Please design the front half of a yellow shoulder strap that lies on a toy penguin's black body. Datum: the body's upright axis, floor z = 0, x to the right seen from behind, y forward, in mm. The body is round: radius 58.9 at z = 48, 54.3 at 60, 50.2 at 68, 44 at 79 and 37.3 at 90.

The strap starts on the left shoulder, 66 degrees left of straight ahead at about z = 87, clear of the wing's opening. It ends at the right-hand seam (y = 0), where the rear half continues it between z = 43.3 and 55.2, above the eggshell's rim. The body offers two 5 mm pockets, 8 deep along y, at (x, z) = (−22, 81.4) and (49, 52.4), each with a 1.8 floor for an ST2.2 × 8 screw from inside. It also has a 2.5 hole through its 1.8 wall at (22.4, 62.7). No end may lift under a 70 N pull by a child. Volume: 100,000 a year.

A strap that a child can get a nail under must be held at both ends and along its length. I make it a stiff ABS moulding, cemented to the body, with a screw about 25 mm in from the shoulder end and another 32 mm in from the hip end. Beyond the screws the cement alone holds it. Uncemented, a 70 N pull at the shoulder end would put 70 × 25 = 1750 N mm on a section of about 9 × 1.7, some 400 MPa where ABS bears about 40. So the cement must run right to both ends, and the 70 N pull is still to be tried there on cemented samples.

Its underside follows the body at a distance of 0.1 mm, the room for cement. The width grows from about 6 mm at the shoulder to 12 at the hip, to meet the rear half. Measured level, a bead along each edge stands 2.5 mm off the body and the field between them about 2, so it reads as a strap and stays stiff. Square to the sloping shoulder that is about 2.1 and 1.7.

Two bosses reach down to the pocket floors. An 8 mm screw through the 1.8 floor leaves 6.2 mm in the boss, in a 1.8 pilot. A 2.35 mm peg between them fixes the middle while the cement sets. Bosses and peg all point along y, so one core forms them and the strap goes on in one straight push.

The model, in FreeCAD:

```python
"""Strap front."""

import math
import FreeCAD as App
import Part
from FreeCAD import Vector

FRONT = 1
DRAFT = 0.6
SHAFT_PLAY = 0.15
CHAMFER = 0.3  # lead-in at the mouth of each pilot hole
REACH = 80  # past every shell
PILOT = 1.8
PILOT_DEEP = 14
BOSS_D = 4.6
BODY = ((57.8, 26), (59.4, 32), (60, 40), (58.9, 48), (54.3, 60), (50.2, 68), (44, 79), (37.3, 90))
STRAP_FROM, STRAP_STEP = -66, 13
STRAP = ((84.8, 89.9), (82.2, 89.7), (79.5, 87.8), (76.2, 84.6), (72.3, 80.8), (67.9, 76.5), (63, 72.2), (57.6, 67.8), (52.6, 63.6), (48.6, 60), (45.7, 57.3), (43.9, 55.7), (43.3, 55.2))
STRAP_SECTION = ((0.05, 1.3), (0.14, 2.5), (0.27, 1.95), (0.5, 2.1), (0.73, 1.95), (0.86, 2.5), (0.95, 1.3))  # share of the width, height: a bead along each edge
STRAP_GAP = 0.1  # for cement
STRAP_SCREWS, STRAP_BOSS = ((-22, 81.4), (49, 52.4)), 8  # from inside, at shoulder and hip: x and z; length of the bosses
STRAP_PEG = (22.4, 62.7)
PEG_D = 2.5
PEG_LONG = 4

traces = {}  # fine contours, by outline and inset


def polar(radius, degrees):
    return radius * math.cos(math.radians(degrees)), radius * math.sin(math.radians(degrees))


def tan(degrees):
    return math.tan(math.radians(degrees))


def spline(points):
    curve = Part.BSplineCurve()
    curve.interpolate(points)
    return curve


def contour(outline, inset=0, count=20):
    """Points along an outline, moved inward by inset."""
    curve = spline([Vector(r, z, 0) for r, z in outline])
    line = curve.toShape()
    points = []
    for k in range(count + 1):
        t = curve.parameterAtDistance(line.Length * k / count, curve.FirstParameter)
        spot, along = line.valueAt(t), line.tangentAt(t)
        points.append((spot.x - inset * along.y, spot.y + inset * along.x))
    return points


def radius_at(outline, z, inset=0):
    if (outline, inset) not in traces:
        traces[outline, inset] = contour(outline, inset, count=200)
    points = traces[outline, inset]
    (r0, z0), (r1, z1) = next((pair for pair in zip(points, points[1:]) if pair[1][1] >= z), points[-2:])
    return r0 + (r1 - r0) * (z - z0) / (z1 - z0)


def depth_at(outline, x, z, inset=0):
    """How far from the seam the shell lies at (x, z)."""
    return math.sqrt(radius_at(outline, z, inset) ** 2 - x**2)


def region(outline, inset=0):
    """All between an outline and the axis."""
    points = [Vector(r, 0, z) for r, z in contour(outline, inset)]
    rest = Part.makePolygon([points[-1], Vector(0, 0, points[-1].z), Vector(0, 0, points[0].z), points[0]])
    return Part.Face(Part.Wire([spline(points).toShape()] + rest.Edges))


def turned(section, side):
    """The rear or front half of a section's solid of revolution."""
    return section.revolve(Vector(0, 0, 0), Vector(0, 0, side), 180)


def skin(outline, side, inset=0):
    return turned(region(outline, inset), side)


def rod(x, z, y0, y1, d, draft=0):
    """Diameter d at y0, growing by the draft toward y1."""
    base, direction, length = Vector(x, y0, z), Vector(0, y1 - y0, 0), abs(y1 - y0)
    if draft:
        return Part.makeCone(d / 2, d / 2 + length * tan(draft), length, base, direction)
    return Part.makeCylinder(d / 2, length, base, direction)


def bore(x, z, y0, y1, d, draft=0):
    """A hole like that, with a lead-in at y0."""
    return rod(x, z, y0, y1, d, draft).fuse(rod(x, z, y0, y0 + math.copysign(2 * CHAMFER, y1 - y0), d + 2 * CHAMFER, -45))


def boss(outline, side, x, z, tip, d=BOSS_D):
    return rod(x, z, tip, side * (depth_at(outline, x, z) + 6), d, DRAFT)


def pilot(outline, side, x, z, tip, wall, d=PILOT):
    """A boss is cored toward the wall, as far as a pin can stand."""
    deep = min(depth_at(outline, abs(x) + dx, z + dz, 0.8 * wall) for dx, dz in (polar(d / 2, a) for a in range(-90, 91, 30)))
    return bore(x, z, tip, side * min(deep, side * tip + PILOT_DEEP * d / PILOT), d, -DRAFT)


def strap_seats(side):
    """x, z, and the y at which each of the strap's bosses ends."""
    return [(x, z, side * (depth_at(BODY, x, z) - STRAP_BOSS)) for x, z in STRAP_SCREWS]


def strap_half(side):
    sections = []
    for k, (low, high) in enumerate(STRAP):
        x, y = polar(1, side * (90 - STRAP_FROM - k * STRAP_STEP))

        def spot(share, height):
            z = low + share * (high - low)
            r = radius_at(BODY, z) + height
            return Vector(r * x, r * y, z)

        outer = spline([spot(0, STRAP_GAP)] + [spot(*p) for p in STRAP_SECTION] + [spot(1, STRAP_GAP)])
        inner = spline([spot(1, STRAP_GAP), spot(0.5, STRAP_GAP), spot(0, STRAP_GAP)])
        sections.append(Part.Wire([outer.toShape(), inner.toShape()]))
    strap = Part.makeLoft(sections, True, False, False, 8)
    peg = rod(*STRAP_PEG, side * (depth_at(BODY, *STRAP_PEG) - PEG_LONG), side * REACH, PEG_D - SHAFT_PLAY)
    inside = skin(BODY, side, -0.8)
    for post in (peg, *(boss(BODY, side, *at) for at in strap_seats(side))):
        strap = strap.fuse(post.common(inside))
    for at in strap_seats(side):
        strap = strap.cut(pilot(BODY, side, *at, wall=-0.6))
    return strap


result = strap_half(FRONT)
Part.show(result)
```
